Job: a fixed axle for a track wheel on a slope mower. It spans two beam plates whose inner faces are welded 72.6 mm apart, so that axle, wheel and spacer go in, and are true at 72, where the axle's bolts draw them; measure from the inner one. Each plate has an 11 mm hole or slot for an M10 bolt, which comes from outside. The wheel's two bearings, 20 mm bore and 14 wide each, must sit from 22 to 50. Their inner rings stand still and have to be held endwise. A loose spacer, 26 across and 22 long, fills the rest up to the outer plate. The radial load reaches 2,500 N through the bearings. Expect mud and water, and wheels that get changed in the field. The plates must not be pulled out of true. Yearly need: 3,600.

The axle has to space the plates, hold the inner rings and take a bolt at each end. I turn it from free-cutting bar and zinc plate it.

The first 22 mm are a 26 mm collar, which seats the bearings in their place and gives the plate a broad face. The rest is 19.98, a sliding fit for rings that don't turn. Total length is 71.7, not 72: the outer bolt then squeezes spacer, bearings and collar together before the plate can touch the axle's end. That stack, 22 + 28 + 22 = 72, goes in with 0.6 to spare and stops the plates where they are true.

Both ends are tapped M10, 24 deep, which leaves over 11 mm solid between the holes. Taken as a beam on two supports with the load in the middle, 2,500 x 72 / 4 = 45 N m. On a 20 mm section, 785 mm³, that is 57 MPa, so a soft free-cutting steel is enough.

CAD program (CadQuery, mm):

```python
"""Axle."""

import math
import cadquery as cq

PITCH = {3: 0.5, 4: 0.7, 5: 0.8, 6: 1, 8: 1.25, 10: 1.5}  # ISO coarse threads
BEARING_BORE = 20
BEARING_W = 14
BEARING_PIN = BEARING_BORE - 0.02
AXLE_L, AXLE_COLLAR_D, AXLE_THREAD = 72, 26, 24
SPACER_L = AXLE_L / 2 - BEARING_W


def turned(*profile):
    """The half section (radius, z) of a round piece, on the XZ plane."""
    return cq.Workplane("XZ").polyline(profile).close()


def tapped_hole(d, deep):
    """A blind tapped hole up from z = 0: the thread, the drilled hole beyond it and the drill's point."""
    core, floor = (d - PITCH[d]) / 2, deep + 3 * PITCH[d]
    return turned(
        (0, 0), (d / 2, 0), (d / 2, deep), (core, deep), (core, floor),
        (0, floor + core * math.tan(math.radians(20))),
    ).revolve(360, (0, 0, 0), (0, 1, 0))


collar, seat, end = AXLE_COLLAR_D / 2, BEARING_PIN / 2, AXLE_L - 0.3
hole = tapped_hole(10, AXLE_THREAD)
axle = (
    turned(
        (0, 0), (collar - 1, 0), (collar, 1), (collar, SPACER_L),
        (seat, SPACER_L), (seat, end - 1), (seat - 1, end), (0, end),
    )
    .revolve(360, (0, 0, 0), (0, 1, 0))
    .cut(hole)
    .cut(hole.rotate((0, 0, 0), (1, 0, 0), 180).translate((0, 0, end)))
)

result = axle
```
